Last gear of a two-stage spur drive in a robot's forearm; a second drive in the wrist uses the same piece. Heights count from the spacer that its hub rests on.

- Spacer: 110 mm outside. The driven shaft's 100 mm end stands 4 mm into the hub and carries five 10 mm dowels on an 80 mm circle, with M10 screws 23° to each side of each dowel.
- Pinion: 17 teeth, module 2.5, 25°, profile shift +0.3, at 156.25 mm between centres, toothed from 2 to 46 mm. Ratio 6.35:1, play 0.03 to 0.05 mm.
- Another gear turns below 2 mm height, and comes within 60 mm of this axis.
- The cover's inside is at 48 mm.
- In the forearm a cable sleeve, 60.08 mm at its seat, is held in the middle.
- Torque 740 N m lasting, 2,090 N m peak, in oil.
- 2,000 a year.

Ratio and centre distance give 108 teeth with a shift of −0.3, and a tip diameter of 273.5 mm. The teeth are 40 mm wide, so the pinion overlaps them by 2 mm at each side. At the peak they carry 2,090 / 0.135 = 15.5 kN.

That load needs hard flanks. I hob the teeth in tempered 42CrMo4 and nitride them: the wheel isn't quenched after cutting, so it keeps its shape and the flanks need no grinding. Pilot, joint face and sleeve bore are then ground true to the teeth.

The neighbouring gear forces the shape. Only a hub of 110 mm diameter, 4 mm tall, reaches down to the spacer, and the teeth begin above it. A 20 mm web carries ten screw holes and five dowel holes. Each dowel takes 2,090 / (0.04 × 5) = 10.4 kN, or 133 MPa of shear. Above the web the wheel is hollowed to 232 mm, which saves weight, sinks the screw heads and leaves at least 11 mm of rim under the teeth.

CAD program (CadQuery, mm):

```python
"""Output wheel."""

import math
import cadquery as cq

CLEARANCE = {3: 3.4, 4: 4.5, 5: 5.5, 6: 6.6, 8: 9, 10: 11, 12: 13.5, 16: 17.5}
MAIN_BEARING = (100, 140, 25)  # taper roller bearing 32920
SLEEVE_SEAL = (60, 75, 8)
OUTPUT_GEAR = (2.5, 108, -0.3)
PRESSURE_ANGLE, BACKLASH = 25, 0.02
OUTPUT_WIDTH, OUTPUT_HUB, OUTPUT_HUB_D, OUTPUT_WEB, OUTPUT_RIM_D, OUTPUT_CIRCLE = 40, 4, 110, 20, 232, 80
WHEEL_DOWEL, WHEEL_DOWEL_COUNT, WHEEL_SCREW_ANGLE = (10, 24), 5, 23  # a screw on each side of each dowel


def polar(radius, angle):
    return radius * math.cos(math.radians(angle)), radius * math.sin(math.radians(angle))


def tip_d(module, teeth, shift):
    return module * (teeth + 2 + 2 * shift)


def gear_outline(at, module, teeth, shift):
    """Involute teeth, the first on +x."""
    pitch_r, tip_r, pressure = module * teeth / 2, tip_d(module, teeth, shift) / 2, math.radians(PRESSURE_ANGLE)
    base_r, root_r = pitch_r * math.cos(pressure), tip_r - 2.25 * module
    thickness = module * (math.pi / 2 + 2 * shift * math.tan(pressure)) - BACKLASH
    low, high = (math.sqrt(r * r - base_r * base_r) for r in (root_r, tip_r))
    middle_r = math.hypot(base_r, (low + high) / 2)

    def roll(r):
        angle = math.acos(min(base_r / r, 1))
        return math.tan(angle) - angle

    def flank(r, k, side):
        half = thickness / (2 * pitch_r) + roll(pitch_r) - roll(r)
        return polar(r, k * 360 / teeth + side * math.degrees(half))

    outline = at.moveTo(*flank(root_r, 0, -1))
    for k in range(teeth):
        if k:
            outline = outline.lineTo(*flank(root_r, k, -1))
        outline = (
            outline.threePointArc(flank(middle_r, k, -1), flank(tip_r, k, -1))
            .lineTo(*flank(tip_r, k, 1))
            .threePointArc(flank(middle_r, k, 1), flank(root_r, k, 1))
        )
    return outline.close()


OUTPUT_TOP, OUTPUT_FLOOR = OUTPUT_HUB + OUTPUT_WIDTH, OUTPUT_HUB + OUTPUT_WEB
OUTPUT_INSIDE = [(MAIN_BEARING[0] / 2 + 0.5, 0), (MAIN_BEARING[0] / 2, 0.5), (MAIN_BEARING[0] / 2, OUTPUT_HUB), (SLEEVE_SEAL[0] / 2, OUTPUT_HUB),
                 (SLEEVE_SEAL[0] / 2, OUTPUT_FLOOR), (OUTPUT_RIM_D / 2, OUTPUT_FLOOR), (OUTPUT_RIM_D / 2 + 4, OUTPUT_TOP)]

joint = cq.Workplane("XY", origin=(0, 0, OUTPUT_HUB))
hub = cq.Workplane("XY").circle(OUTPUT_HUB_D / 2).extrude(OUTPUT_HUB)
inside = cq.Workplane("XZ").polyline([(0, 0), *OUTPUT_INSIDE, (0, OUTPUT_TOP)]).close().revolve(360, (0, 0), (0, 1))

wheel = gear_outline(joint, *OUTPUT_GEAR).extrude(OUTPUT_WIDTH).union(hub).cut(inside)

# wheel screws
for side in (-1, 1):
    wheel = wheel.cut(
        cq.Workplane("XY")
        .polarArray(OUTPUT_CIRCLE / 2, side * WHEEL_SCREW_ANGLE, 360, WHEEL_DOWEL_COUNT)
        .circle(CLEARANCE[10] / 2)
        .extrude(OUTPUT_TOP)
    )

# dowels: half a dowel each, reamed, with the drill's tip at the bottom
dowel_r = WHEEL_DOWEL[0] / 2
drill_cone = (WHEEL_DOWEL[0] - 0.1) / 2 / math.tan(math.radians(70))
drill_depth = round(WHEEL_DOWEL[1] / 2 + 1 + 2 + drill_cone, 1)  # to the drill's tip
dowel_hole = (
    cq.Workplane("XZ")
    .polyline([(0, -0.5), (dowel_r, -0.5), (dowel_r, drill_depth - drill_cone), (0, drill_depth)])
    .close()
    .revolve(360, (0, 0), (0, 1))
    .val()
)
wheel = wheel.cut(
    cq.Workplane("XY", origin=(0, 0, OUTPUT_HUB))
    .polarArray(OUTPUT_CIRCLE / 2, 0, 360, WHEEL_DOWEL_COUNT)
    .eachpoint(lambda loc: dowel_hole.moved(loc), useLocalCoordinates=True)
)

result = wheel
```
